- Datum: front face of a cylinder tube, and its bore axis.
- This part closes the 32 mm bore, guides a 15.94 mm rod and keeps its dust and leakage out of a clean room.
- The tube is cut from an extruded profile, 45 mm square with a port ridge 27 above the axis, and has M3 threads on 18 x 36.6. M5 mounting screws pass on a 34 square. The bore's mouth flares to 34.2 mm over the first 3 behind the datum, so the O-ring must seal deeper than that.
- Parts to house: bush 16 x 18 x 8, two U-cups 16 x 22 x 2.8, O-ring 29 x 1.5.
- The piston's 28 mm front ring must stop 10 behind the datum. A 2.5 mm air hole enters the bore from above, centred 10.5 behind it.
- A vent fitting, M5, screws in from above by 6.5.
- A flat plate bolts against the front; room ahead 12.
- Loads: 804 N on the stop, 992 N sideways at the bush.
- 1,000 needed yearly.

The outline repeats the tube's, so the blank is sawn from the same 6063-T6 extrusion, with no second die. The spigot is turned first and the bush seat is bored true to it, because the rod must run in line with the bore.

The bush sits between the two seal grooves. Its dust and any leakage reach a ring space in front of it, and a 2 mm drilling leads from there to the M5 vent port. At 992 N the bush sees 992 / (16 × 8) = 7.8 MPa.

The flange is 10 mm thick. The spigot measures 31.92 x 7.5 mm and carries the O-ring groove. Behind it, toward the piston, a 27 mm nose, 2.5 mm long, takes the stop and leaves a ring gap for air from the hole above. Chamfered 18.4 mm mouths let seals and bush in from both ends. The M3 heads are sunk 4 mm, below the plate's seat.

The part in CadQuery (millimetres):

```python
"""Rod cover."""

import math
import cadquery as cq

BORE = 32
BODY, CORNER_CUT, PROFILE_RADIUS = 45, 3, 0.4
RECESS_WIDTH, RECESS_DEPTH = 23, 3
RIDGE_WIDTH, RIDGE_HEIGHT = 14, 4.5
RIDGE_TOP = BODY / 2 + RIDGE_HEIGHT
RAIL_WIDTH, RAIL_TOP, RAIL_MOUTH, RAIL_LIP = 8, 22, 4.6, 1
SWITCH_MOUTH = 3.3  # the rail on the +x side, whose lips hold a 5.5 mm square nut by 1.1 a side
SLOT_WIDTH, SLOT_DEPTH, SLOT_RADIUS = 5.8, 2.3, 0.25  # T-slot for an M3 square nut
HOLE_SQUARE = 34
HOLE = 5.5
M5 = 5
M5_DRILL = 4.2
M3_HOLE = 3.4
COVER_LENGTH, RELIEF_PORT = 10, 5
SPIGOT, SPIGOT_LENGTH, NOSE, NOSE_LENGTH = BORE - 0.08, 7.5, 27, 2.5
COVER_REAR = -SPIGOT_LENGTH - NOSE_LENGTH
GASKET_AT = -5
GASKET_GROOVE = 29.6
GASKET_WIDTH = 2
ROD_CLEARANCE, COVER_MOUTH = 16.5, 18.4  # the wall behind the bush, and the mouths that seals and bush go in by
BUSH_SEAT = 18
BUSH_LENGTH = 8
BUSH_AT = -5  # between the rod seals, so that its dust leaves by the relief port
SEAL_GROOVE, SEAL_WIDTH, SEAL_GROOVES = 22, 3, (-9, 6)
RELIEF_AT, RELIEF_HOLE = 4.2, 2  # into the ring space between the bush and the outer seal
RELIEF_THREAD, RELIEF_DEPTH = 7.7, 9
COVER_SCREW_SPAN = (18, 36.6)
COVER_SINK = 6
COVER_SINK_DEPTH = 4
LEAD = 0.5
RAMP_ANGLE = 30  # of the chamfers at both mouths, measured from the axis


def tan(degrees):
    return math.tan(math.radians(degrees))


def flank(mouth):
    """Corners (x, y, radius) up one side of the extrusion, with its recess and its T-slot rail."""
    half, floor, lip = BODY / 2, BODY / 2 - RECESS_DEPTH, RAIL_TOP - RAIL_LIP
    slot = [(lip - SLOT_DEPTH, SLOT_WIDTH / 2), (lip, SLOT_WIDTH / 2), (lip, mouth / 2)]
    outside = [(RAIL_TOP, mouth / 2), (RAIL_TOP, RAIL_WIDTH / 2), (floor, RAIL_WIDTH / 2), (floor, RECESS_WIDTH / 2),
               (half, RECESS_WIDTH / 2 + RECESS_DEPTH), (half, half - CORNER_CUT), (half - CORNER_CUT, half)]
    upper = [(*p, SLOT_RADIUS) for p in slot] + [(*p, PROFILE_RADIUS) for p in outside]
    return [(x, -y, r) for x, y, r in upper[::-1]] + upper


def body_outline():
    """Corners (x, y, radius) of the extrusion that tube and cover share."""
    # its underside is flat
    ridge = [(RIDGE_WIDTH / 2, BODY / 2), (RIDGE_WIDTH / 2, RIDGE_TOP)]
    top = [(*p, PROFILE_RADIUS) for p in ridge + [(-x, y) for x, y in ridge[::-1]]]
    return flank(SWITCH_MOUTH) + top + [(-x, -y, r) for x, y, r in flank(RAIL_MOUTH)]


def rounded_outline(corners):
    """A wire from corners (x, y, radius)."""
    face = cq.Face.makeFromWires(cq.Wire.makePolygon([cq.Vector(x, y, 0) for x, y, _ in corners], close=True))
    for radius in sorted({r for _, _, r in corners}):
        spots = [cq.Vector(x, y, 0) for x, y, r in corners if r == radius]
        face = face.fillet2D(radius, [v for v in face.Vertices() if any((v.Center() - s).Length < 1e-6 for s in spots)])
    return face.outerWire()


def half_section(points):
    """The outline that is revolved about z, from (diameter, z) points."""
    return cq.Workplane("XZ").polyline([(d / 2, z) for d, z in points]).close()


def ring_section(outside, inside, start, width):
    return half_section([(inside, start), (outside, start), (outside, start + width), (inside, start + width)])


def ridge_face(z):
    """The top of the port ridge, at z along the bore, facing into the cover."""
    return cq.Workplane("XZ", origin=(0, RIDGE_TOP, z))


MOUNTING_HOLES = [(i * HOLE_SQUARE / 2, k * HOLE_SQUARE / 2) for i, k in ((-1, -1), (1, -1), (1, 1), (-1, 1))]
COVER_SCREWS = [(i * COVER_SCREW_SPAN[0] / 2, k * COVER_SCREW_SPAN[1] / 2) for i, k in ((-1, -1), (1, -1), (1, 1), (-1, 1))]
COVER_OUTSIDE = [(NOSE - 2 * LEAD, COVER_REAR), (NOSE, COVER_REAR + LEAD), (NOSE, -SPIGOT_LENGTH),
                 (SPIGOT - 2 * LEAD, -SPIGOT_LENGTH), (SPIGOT, -SPIGOT_LENGTH + LEAD), (SPIGOT, 0)]
BUSH_END, INNER_HEEL = BUSH_AT + BUSH_LENGTH, SEAL_GROOVES[0] + SEAL_WIDTH
MOUTH_EDGE = COVER_MOUTH + 2 * LEAD * tan(RAMP_ANGLE)
COVER_REAR_BORE = [(MOUTH_EDGE, COVER_REAR), (COVER_MOUTH, COVER_REAR + LEAD), (COVER_MOUTH, INNER_HEEL), (ROD_CLEARANCE, INNER_HEEL)]
COVER_FRONT_BORE = [(MOUTH_EDGE, COVER_LENGTH), (COVER_MOUTH, COVER_LENGTH - LEAD), (COVER_MOUTH, BUSH_END), (BUSH_SEAT, BUSH_END - LEAD),
                    (BUSH_SEAT, BUSH_AT), (ROD_CLEARANCE, BUSH_AT)]
AXIS = (0, 0, 0), (0, 1, 0)  # the bore's, in the plane of the half sections

cover = (
    cq.Workplane("XY").add(rounded_outline(body_outline())).toPending().extrude(COVER_LENGTH)
    .union(half_section([(0, COVER_REAR), *COVER_OUTSIDE, (0, 0)]).revolve(360, *AXIS))
    .cut(half_section([(0, COVER_REAR), *COVER_REAR_BORE, *COVER_FRONT_BORE[::-1], (0, COVER_LENGTH)]).revolve(360, *AXIS))
    .cut(ring_section(BORE, GASKET_GROOVE, GASKET_AT - GASKET_WIDTH / 2, GASKET_WIDTH).revolve(360, *AXIS))
)
for z in SEAL_GROOVES:
    cover = cover.cut(cq.Workplane("XY", origin=(0, 0, z)).circle(SEAL_GROOVE / 2).extrude(SEAL_WIDTH))

cover = (
    cover.faces(">Z").workplane(origin=(0, 0, COVER_LENGTH))
    .pushPoints(MOUNTING_HOLES).hole(HOLE)
    .faces(">Z").workplane(origin=(0, 0, COVER_LENGTH))
    .pushPoints(COVER_SCREWS).cboreHole(M3_HOLE, COVER_SINK, COVER_SINK_DEPTH)
    .cut(ridge_face(RELIEF_PORT).circle(M5 / 2).extrude(RELIEF_THREAD))
    .cut(ridge_face(RELIEF_PORT).circle(M5_DRILL / 2).extrude(RELIEF_DEPTH))
    .cut(ridge_face(RELIEF_AT).circle(RELIEF_HOLE / 2).extrude(RIDGE_TOP - COVER_MOUTH / 2 + 1))
)

result = cover
```
